Please design the lid over the electronics in a robot's shoulder. The shoulder is a level barrel of 62 mm radius; take its axis as y, x forward and z up.

The lid's seat is a land of 59.5 mm radius sunk into the barrel. It runs from z 2 at the front, over the top, to about z 24 at the rear. At the top it ends at y ±57.8, and its sides close in by 1.5° fore and aft. The land is 13 mm high at front and rear and 10.5 mm wide at the sides.

Six radial M3 threads lie in it, at 11° and 147° up from the front, at y −38, 0 and 38. Foam tape, 3 mm wide and 1.5 thick, has to be squeezed to 1 mm against dust. The arm sweeps past at 74 mm radius. There is no load but the screws. 200 a year, in the arm's white.

At 200 a year a small curved lid does not earn a mould, so it is printed in PA12 powder and painted. Printing also gives the curved shell and its pads in one step.

The shell is 2.5 mm thick, from 60.5 to 63 mm radius. It stands 1 mm proud of the barrel and 11 mm clear of the sweeping arm. Its edge keeps 0.6 mm of play all round in the sunk seat, which leaves room for paint and for the casting's spread.

The underside lies 1 mm above the land, and that gap is the tape's squeezed height. A 7 mm pad round each screw reaches down to the land. The pads take the screws' force, so tightening can neither crush the foam further nor bow the shell. The six M3 holes are countersunk to keep the outside smooth.

CAD program (FreeCAD, mm):

```python
"""Shoulder lid."""

import math
import FreeCAD as App
import Part
from FreeCAD import Vector

CLEAR = {3: 3.4, 4: 4.5, 5: 5.5, 6: 6.6, 8: 9, 10: 11}
SUNK_HEAD = 2.24  # ISO 10642, times the thread
DRAFT = math.tan(math.radians(1.5))

GASKET = 1
SHOULDER_R = 62
LID_HALF = 57
LID_FRONT = 2
LID_BACK = 24
LID_DEEP = 2.5
LID_PLAY = 0.6
LID_SCREWS, LID_PAD = [(a, y) for a in (11, 147) for y in (-38, 0, 38)], 7  # angle up from the front, y


def rod(d, start, end):
    """A cylinder along the y axis, between two coordinates."""
    return Part.makeCylinder(d / 2, end - start, Vector(0, start, 0), Vector(0, 1, 0))


def prism(corners, along):
    return Part.Face(Part.makePolygon(corners + corners[:1])).extrude(along)


def drafted(half, reach=130):
    """All between two planes across y, which close in from the parting plane along x."""
    end = half - reach * DRAFT
    corners = [(0, half), (reach, end), (reach, -end), (0, -half), (-reach, -end), (-reach, end)]
    return prism([Vector(x, y, -100) for x, y in corners], Vector(0, 0, 200))


def lid_zone(inset=0.0, sides=0.0):
    """All that lies over the shoulder lid's patch of the barrel, drawn in ahead and behind, and at the sides."""
    corners = [(80, LID_FRONT + inset + 0.6), (80, 90), (-80, 90), (-80, LID_BACK + inset + 1), (0, LID_BACK + inset - 1), (50, LID_FRONT + inset - 0.3)]
    zone = prism([Vector(x, -70, z) for x, z in corners], Vector(0, 140, 0))
    return zone.common(drafted(LID_HALF + 0.8 - sides))


def screw_hole(size, out, at, depth):
    """A countersunk clearance hole that opens toward `out`."""
    d, top = CLEAR[size], SUNK_HEAD * size
    sunk = (top - d) / 2
    head = Part.makeCone(top / 2 + 0.6, d / 2, sunk + 0.6, at + out * 0.6, -out)
    shank = Part.makeCylinder(d / 2, depth + 1 - sunk, at - out * sunk, -out)
    return head.fuse(shank)


land, thick = SHOULDER_R - LID_DEEP, LID_DEEP + GASKET
lid = rod(2 * (land + thick), -70, 70).common(lid_zone(LID_PLAY, LID_PLAY))
lid = lid.cut(rod(2 * (land + GASKET), -80, 80))

pads, holes = [], []
for a, y in LID_SCREWS:
    out = Vector(math.cos(math.radians(a)), 0, math.sin(math.radians(a)))
    mouth = out * land + Vector(0, y, 0)
    pads.append(Part.makeCylinder(LID_PAD / 2, 2 * GASKET + 1, mouth - out, out))
    holes.append(screw_hole(3, out, mouth + out * thick, thick))

lid = lid.multiFuse(pads).removeSplitter()  # pads that set the gasket's squeeze
lid = lid.cut(rod(2 * land, -80, 80))
for hole in holes:
    lid = lid.cut(hole)

result = lid.removeSplitter()
Part.show(result)
```
